The head of a sewer camera swings between two arms. This is its lower journal, which also lets the head's wires out. Stations run outward along the swing axis from the head's centre.

- Head: a 7.6 mm seat from 16.6 in to 13.8, then a 6 mm hexagon broached right through. An O-ring, 6 x 1 mm, must seal in the seat.
- Arm: an 8.3 mm bore from 17, a rubber X-ring at 17.7 to 19.7, and an 8 x 12 x 2.5 mm bearing at 20 to 22.5. The inner ring slides on.
- Lid: a sliding pad at 25.35 keeps our part in.
- Wires: two leads, 0.9 mm thick, come out of the head and wind round the axis in a flat spiral, from 5.7 mm radius outward, under the lid.
- Motion: 135 degrees each way, in gritty water between head and arm.
- Head and leads must come apart without cutting or unbonding.
- 60 a year.

For the head to come out, the journal must slide in from outside, so every diameter shrinks inward: a 9.5 mm collar, a 7.99 mm journal for bearing and X-ring, a 7.57 mm land in the head, and a hexagon at the tip. The collar stops on the bearing's inner ring, and the lid's pad keeps it there.

The land alone centres the head. The hexagon only turns the journal with it, and has 0.08 mm of play so that it doesn't fight the land. A groove in the land, 6 mm at its root, holds the O-ring.

A 3.5 mm bore passes both leads and leaves 1.25 mm of wall under the groove. They leave by a 4.4 mm slot in the collar, which is also the spool they wind round. The leads bend over the bore's outer mouth, which lies in the slot's floor, at 23, and round the slot's corners at the collar's outside. The chamfer lies higher and only breaks the collar's top edge, and sharp hardened edges can cut the leads' insulation. So the mouth and both corners are rounded to 0.4 mm, and the slot's other edges deburred, before hardening.

Grit under the X-ring would score soft steel. So the part is turned from stainless 420, milled, hardened, and ground on its journals.

CAD program (FreeCAD, mm):

```python
"""Pan pivot."""

import FreeCAD as App
import Part
from FreeCAD import Vector
from math import cos, radians, sin, sqrt

ARM_FLAT = 22.5
HEAD_HALF = 16.6
PAN_BEARING = (8, 12, 2.5)
PAN_GEAR_AT = 23
PAN_GEAR_WIDTH = 2.3
TRUNNION_END, TRUNNION_BORE, PAN_HEX, TRUNNION_SEAT, TRUNNION_RING_AT, SPOOL_D = 11.3, 3.5, 6, (7.6, 13.8), 15.2, 9.5  # seat: diameter and floor
PAN_HEX_PLAY = 0.08  # across the flats, so that the ground land alone centres a trunnion in the head
LEAD_EDGE = 0.4  # radius of the edges that the leads bend over
PAN_GEAR_TOP = PAN_GEAR_AT + PAN_GEAR_WIDTH
SLIDE = 0.01  # play of a bearing's other ring: only one of the two is tight
Z = Vector(0, 0, 1)


def spin(corners):
    """Revolves a half section (radius, z) about z."""
    points = [Vector(r, 0, z) for r, z in corners]
    return Part.Face(Part.makePolygon(points + points[:1])).revolve(Vector(0, 0, 0), Z, 360)


def hexagon(flats, at):
    radius = flats / sqrt(3)
    points = [Vector(radius * cos(radians(30 + 60 * k)), radius * sin(radians(30 + 60 * k)), at) for k in range(6)]
    return Part.Face(Part.makePolygon(points + points[:1]))


def groove(radius, at, depth, width):
    """The corners of a groove in an outside diameter, going up z."""
    return [(radius, at - width / 2), (radius - depth, at - width / 2), (radius - depth, at + width / 2), (radius, at + width / 2)]


def trunnion_blank(head):
    """head: the corners (radius, z) from the bearing's shoulder to the bore."""
    bore, r = TRUNNION_BORE / 2, (PAN_BEARING[0] - SLIDE) / 2
    land = TRUNNION_SEAT[0] / 2 - 0.015
    return [
        (bore, TRUNNION_END + 0.4), (bore + 0.4, TRUNNION_END),
        (land - 0.7, TRUNNION_END), (land, TRUNNION_END + 0.7),
        *groove(land, TRUNNION_RING_AT, land - 3, 1.4),
        (land, HEAD_HALF), (r, HEAD_HALF + 0.6), (r, ARM_FLAT), (SPOOL_D / 2, ARM_FLAT),
        *head,
    ]


def trunnion(head):
    """It slides through bearing and seal into the head, and lies captive under the arm's cover."""
    height = TRUNNION_SEAT[1] - TRUNNION_END
    around = Part.makeBox(10, 10, height, Vector(-5, -5, TRUNNION_END))
    around = around.cut(hexagon(PAN_HEX - PAN_HEX_PLAY, TRUNNION_END).extrude(Z * height))
    return spin(trunnion_blank(head)).cut(around)


def lead_edge(side):
    """Start, middle and end of a rounded corner at the slot's mouth, from the slot outwards."""
    x = 4.25 - 2 * LEAD_EDGE
    return [
        Vector(x, side * 2.2, PAN_GEAR_AT),
        Vector(x + 2 * LEAD_EDGE / sqrt(5), side * (2.2 + LEAD_EDGE - LEAD_EDGE / sqrt(5)), PAN_GEAR_AT),
        Vector(x + 0.8 * LEAD_EDGE, side * (2.2 + 1.6 * LEAD_EDGE), PAN_GEAR_AT),
    ]


SPOOL = [
    (SPOOL_D / 2, PAN_GEAR_TOP - 0.3), (SPOOL_D / 2 - 0.3, PAN_GEAR_TOP),
    (TRUNNION_BORE / 2 + 1.5, PAN_GEAR_TOP), (TRUNNION_BORE / 2, PAN_GEAR_TOP - 1.5),
]

# the head's leads turn with it, leave by the slot and wind round its spool
pivot = trunnion(SPOOL)

# The slot's rounded corners run out in short flats, which meet the collar's outside at 6 degrees.
low, high = lead_edge(-1), lead_edge(1)
slot_low, slot_high = Vector(0, -2.2, PAN_GEAR_AT), Vector(0, 2.2, PAN_GEAR_AT)
mouth = [Vector(x, y, PAN_GEAR_AT) for x, y in ((2.75, -4.2), (7, -4.2), (7, 4.2), (2.75, 4.2))]
slot = Part.Wire([
    Part.Arc(slot_high, Vector(-2.2, 0, PAN_GEAR_AT), slot_low).toShape(),
    Part.LineSegment(slot_low, low[0]).toShape(),
    Part.Arc(*low).toShape(),
    *Part.makePolygon([low[2], *mouth, high[2]]).Edges,
    Part.Arc(high[2], high[1], high[0]).toShape(),
    Part.LineSegment(high[0], slot_high).toShape(),
])
pivot = pivot.cut(Part.Face(slot).extrude(Z * PAN_GEAR_WIDTH)).removeSplitter()

# the bore's mouth
bore_mouth = [
    e for e in pivot.Edges
    if isinstance(e.Curve, Part.Circle)
    and abs(e.Curve.Radius - TRUNNION_BORE / 2) < 1e-4
    and abs(e.Curve.Center.z - PAN_GEAR_AT) < 1e-4
]
pivot = pivot.makeFillet(LEAD_EDGE, bore_mouth)

result = pivot
Part.show(result)
```
